Background: a pond crawler has one driven wheel at the front of each track. Four are needed a year.

Distances run outward from the underside of the shaft's head.

- Shaft: 4.95 mm across, with a hexagon head 7 mm across flats and 6.5 mm long. The head must drive the sprocket and hold it on.
- Behind: a fixed bush flange, 11 mm across, with its face at -1.7 mm.
- In front: a glued cover for the head, with a foot 8.6 mm across that sits on the head at 6.5 mm.
- Track: 6.4 mm pitch, its middle at 5 mm. It runs on a 15 mm radius and its outer face lies at 17.8 mm. Its windows are 3.2 mm long and 3 mm wide, and between them stand horns 1.6 mm wide and 1.5 mm high.
- Torque: 0.3 N m steady, 0.9 N m peak. The track wraps about 160°.
- Wet, gritty, both directions.

Sixteen teeth at 6.4 mm pitch give a pitch radius of 16 x 6.4 / 2π = 16.3 mm, which falls inside the track's thickness when it runs on a 15 mm radius. The peak torque then pulls with 0.9 / 0.0163 = 55 N.

The teeth stand in a 2.4 mm groove that also clears the horns, and its walls support them up to the tread. Above it they are 2.2 mm thick at the root and taper to 1 mm. If one tooth took all 55 N at the pitch radius, its root would see 55 x 1.3 / 1.94 = 37 MPa. That is near the limit of sintered PA12, but about seven teeth share the pull.

A nearly solid disc surrounds a hexagonal pocket with 0.2 mm of play, so the shaft's head drives without a key. The disc's back is 1.5 mm thick under the head and runs 0.2 mm from the bush. Four small holes go through the disc.

The model, in CadQuery:

```python
"""Sprocket."""

import math
import cadquery as cq

PLAY = 0.2  # added to the width of the shaft's hole, the head's pocket and the cover's seat
WHEEL_W = 10
WHEEL_R = 15
GUIDE_R, GUIDE_W = 13, 2.4  # groove for the track's guide horns
WHEEL_DISH_R = 11.7
SPROCKET_BUSH_BORE = 5
SPROCKET_TEETH, TOOTH_R, TOOTH_ROOT, TOOTH_TIP = 16, 17.3, 2.6, 1
SPROCKET_BACK = 1.5
SPROCKET_DISH_Z = 7.5
SPROCKET_RIM_R = 13.3
SPROCKET_HOLE_D = 2.4
SPROCKET_HOLE_R = 7
PIP_D, PIP_H, PIP_R, PIP_ANGLE = 1.6, 0.6, 5.8, 225
SPROCKET_HEX_AF = 7
SPROCKET_HEX_L = 6.5
DOME_FOOT_R = 4.3


def bar(points, z, d, length):
    """Round bars that stand on the points at height z."""
    return cq.Workplane("XY", origin=(0, 0, z)).pushPoints(points).circle(d / 2).extrude(length)


def polar(r, angle):
    return r * math.cos(math.radians(angle)), r * math.sin(math.radians(angle))


def tread(back):
    """The rim's outline from the inner face to the outer, with the groove for the guide horns."""
    near, far = (WHEEL_W - GUIDE_W) / 2, (WHEEL_W + GUIDE_W) / 2
    return [(WHEEL_R - 0.5, back), (WHEEL_R, back + 0.5), (WHEEL_R, near), (GUIDE_R, near), (GUIDE_R, far), (WHEEL_R, far)]


sprocket = (
    cq.Workplane("XZ")
    .polyline([
        (0, -SPROCKET_BACK), *tread(-SPROCKET_BACK), (WHEEL_R, SPROCKET_DISH_Z),
        (SPROCKET_RIM_R, SPROCKET_DISH_Z + 0.5), (SPROCKET_RIM_R, WHEEL_W), (WHEEL_DISH_R + 0.3, WHEEL_W),
        (WHEEL_DISH_R - 0.3, SPROCKET_DISH_Z), (0, SPROCKET_DISH_Z),
    ])
    .close()
    .revolve(360, (0, 0, 0), (0, 1, 0))
)

tooth = (
    cq.Workplane("XY", origin=(0, 0, (WHEEL_W - GUIDE_W) / 2))
    .polyline([
        (GUIDE_R - 0.5, -TOOTH_ROOT / 2), (WHEEL_R, 0.2 - TOOTH_ROOT / 2), (TOOTH_R, -TOOTH_TIP / 2),
        (TOOTH_R, TOOTH_TIP / 2), (WHEEL_R, TOOTH_ROOT / 2 - 0.2), (GUIDE_R - 0.5, TOOTH_ROOT / 2),
    ])
    .close()
    .extrude(GUIDE_W)
)
for k in range(SPROCKET_TEETH):
    sprocket = sprocket.union(tooth.rotate((0, 0, 0), (0, 0, 1), 360 / SPROCKET_TEETH * k))

holes = [polar(SPROCKET_HOLE_R, 90 * k) for k in range(4)]
hexagon = (
    cq.Workplane("XY")
    .polygon(6, 2 * (SPROCKET_HEX_AF + PLAY) / math.sqrt(3))
    .extrude(SPROCKET_HEX_L)
)
sprocket = (
    sprocket
    .union(bar(holes, -SPROCKET_BACK, 2 * SPROCKET_HOLE_D, SPROCKET_BACK + SPROCKET_DISH_Z + 0.6))
    .cut(bar(holes, -SPROCKET_BACK, SPROCKET_HOLE_D, 2 * WHEEL_W))
    .union(bar([polar(PIP_R, PIP_ANGLE)], SPROCKET_DISH_Z, PIP_D, PIP_H))
    .cut(bar([(0, 0)], -SPROCKET_BACK, SPROCKET_BUSH_BORE + PLAY, SPROCKET_BACK))
    .cut(hexagon)
    .cut(bar([(0, 0)], SPROCKET_HEX_L, 2 * DOME_FOOT_R + PLAY, WHEEL_W))
)

result = sprocket
```
